- Stands on a drive unit's carriage, carries the rail of a vertical ball slide and ends its travel both ways.
- Datum: carriage top, on the post's centre line.
- Carriage: 10 thick and 136 wide, free to be drilled for the post.
- Rail: 23 wide, 120 long, top end 94 above the datum, tapped M6 from behind at 69 and 9 above it. It may hang past the carriage.
- A fixed bridge lies from 79 to 84 above the datum, with a slot 40 wide for the post.
- The carriage must stop after rising 20 and after dropping 10. A disc screwed on the post's top may serve as the lower stop.
- Load: 500 N in any level direction, 175 below the datum.
- 200 vehicles a year, one each.

The bridge sets the outline. A 36 mm neck passes its slot with 2 mm a side. Shoulders 59 mm up meet the bridge after a 20 mm rise. The top is at 94 mm, so a disc there lands after a 10 mm drop; an M6 thread holds it.

The foot spreads to 128 mm for two M10 screws at ±52 mm and two 10 mm dowels at ±26 mm. The load makes 500 × 0.175 = 87.5 N m at the foot. Fore and aft the screws have only 10 mm of lever to its edge, so each pulls 4.4 kN, which is light for M10. The 20 mm thickness leaves 5 mm of metal beside their threads.

I cut the blank from S235 plate by plasma and mill what must be true: a groove 23.08 mm wide and 2 mm deep for the rail, and foot and top square to it. The rail's screws are counterbored from behind.

CAD program (CadQuery, mm):

```python
"""Slide post."""

import cadquery as cq

SIDES = (1, -1)

PITCH = {3: 0.5, 4: 0.7, 5: 0.8, 6: 1, 8: 1.25, 10: 1.5}
CLEARANCE = {3: 3.4, 4: 4.5, 5: 5.5, 6: 6.6, 8: 9, 10: 11}
CARRIAGE = (136, 141, 10)
CARRIAGE_Z = 165
RAISE = 20
DROOP = 10
CARRIAGE_TOP = CARRIAGE_Z + CARRIAGE[2]
BRIDGE_T = 5
BRIDGE_Z = 254
SLIDE_RAIL, SLIDE_PITCH, SLIDE_END = (23, 18, 120), 60, 25  # EGR25T, tapped from behind
SLIDE_SEAT = 2
SLIDE_PLAY = 0.08
POST_W, POST_T, POST_NECK, POST_SCREW_X, POST_DOWEL_X, POST_DOWEL = 128, 20, 36, 52, 26, (10, 20)
POST_H, POST_SHOULDER = BRIDGE_Z + BRIDGE_T + DROOP - CARRIAGE_TOP, BRIDGE_Z - RAISE - CARRIAGE_TOP


def holes(part, plane, spots, d, depth):
    return part.copyWorkplane(plane).pushPoints(spots).hole(d, depth)


def tapped(part, plane, spots, m, depth):
    """Blind tapped holes, drilled three pitches deeper."""
    part = holes(part, plane, spots, m, depth)
    return holes(part, plane, spots, m - PITCH[m], depth + 3 * PITCH[m])


POST_SCREWS_AT = [(s * POST_SCREW_X, 0) for s in SIDES]
POST_DOWELS_AT = [(s * POST_DOWEL_X, 0) for s in SIDES]
SLIDE_SCREWS_AT = [(0, POST_H - SLIDE_END - k * SLIDE_PITCH) for k in range(2)]
POST_COUNTERBORE, POST_DOWEL_HOLE, POST_THREAD = (11, 6), (POST_DOWEL[0] + 0.02, 11), 17


def post_blank():
    half = [(POST_W / 2, 0), (POST_W / 2, 30), (POST_NECK / 2 + 16, POST_SHOULDER), (POST_NECK / 2, POST_SHOULDER), (POST_NECK / 2, POST_H)]
    radii = [0, 5, 3, 1.5, 0]
    blank = cq.Workplane("XY").polyline(half + [(-x, y) for x, y in reversed(half)]).close().extrude(POST_T)
    for (x, y), radius in zip(half, radii):
        if radius:
            blank = (
                blank.edges("|Z")
                .filter(lambda e: abs(abs(e.Center().x) - x) < 0.01 and abs(e.Center().y - y) < 0.01)
                .fillet(radius)
            )
    return blank


def make_slide_post():
    """Stands on the carriage and carries the slide's rail; its shoulders meet the bridge at the top of the travel.

    Drawn lying on its back: y is the height above the carriage's top, and z runs from the back face to the rail's side.
    """
    (sink, sunk), (dowel, deep) = POST_COUNTERBORE, POST_DOWEL_HOLE
    back = cq.Workplane("YX")
    foot = cq.Workplane("XZ", origin=(0, 0, POST_T / 2))
    top = cq.Workplane("ZX", origin=(0, POST_H, POST_T / 2))

    seat = cq.Workplane("XY", origin=(0, 0, POST_T - SLIDE_SEAT)).box(
        SLIDE_RAIL[0] + SLIDE_PLAY, POST_H, SLIDE_SEAT, centered=(True, False, False)
    )
    part = post_blank().cut(seat)
    part = (
        part.copyWorkplane(back)
        .pushPoints([(y, x) for x, y in SLIDE_SCREWS_AT])
        .cboreHole(CLEARANCE[6], sink, sunk)
    )
    part = tapped(part, foot, POST_SCREWS_AT, 10, POST_THREAD)
    part = holes(part, foot, POST_DOWELS_AT, dowel, deep + 0.5)
    part = holes(part, foot, POST_DOWELS_AT, round(dowel - 0.2, 1), deep + 3.5)
    return tapped(part, top, [(0, 0)], 6, 13)


result = make_slide_post()
```
